A sheet-steel skirt closes the lower side of our transport robot and comes off for service. Please design the point that takes one of its M5 screws.

Heights are from the ground. The frame offers two edges in one upright plane: the floor plate's, from 40 to 46 mm, and a 4 mm cross wall's, from 46 to 92 mm. The skirt's back lies 5 mm outside that plane. The screw sits 54 mm up and 17 mm to one side of the cross wall's middle; it reaches 6 mm past the skirt's back. The skirt's own flanges fill the space below 40 and above 98 mm. The load is a share of a skirt under 3 kg, and now and then a kick. Four go on each robot, 800 a year.

Five millimetres between frame and skirt is just enough for an M5 thread in steel, so a flat lug fills the gap and needs no nut. I cut it from 5 mm S235 by laser, tap it, and weld it across the edges of floor plate and cross wall.

It is 36 mm wide and runs from 42 to 90 mm high. That leaves 2 mm to the skirt's lower flange and 8 mm to the upper one, and gives 44 mm of height along the wall's edge for the weld. The hole sits 8 mm from one end. The other end reaches 11 mm past the wall's middle, so there is room for a fillet on both sides of it. The screw's tip comes out beside the wall and above the floor plate, and touches neither.

The part in OpenSCAD (millimetres):

```openscad
// Skirt lug.

$fn = 96;

SKIN_T = 2;
SKIRT_SCREW = [275, 54];
BELLY_Z = 40;
SIDE_T = 5;
eps = 0.01;

// A rectangle between two x and two y, with rounded corners.
module span(x0, x1, y0, y1, radius) {
    offset(r = radius)
        offset(delta = -radius)
            translate([x0, y0])
                square([x1 - x0, y1 - y0]);
}

module holes(points, diameter) {
    for (p = points)
        translate(p)
            cylinder(d = diameter, h = SIDE_T + 2 * eps, center = true);
}

module lug() {
    rotate([90, 0, 90])
        difference() {
            linear_extrude(height = SIDE_T, center = true)
                span(-8, 28, BELLY_Z + SKIN_T, 90, 2);
            holes([[0, SKIRT_SCREW[1]]], 5);
        }
}

lug();
```
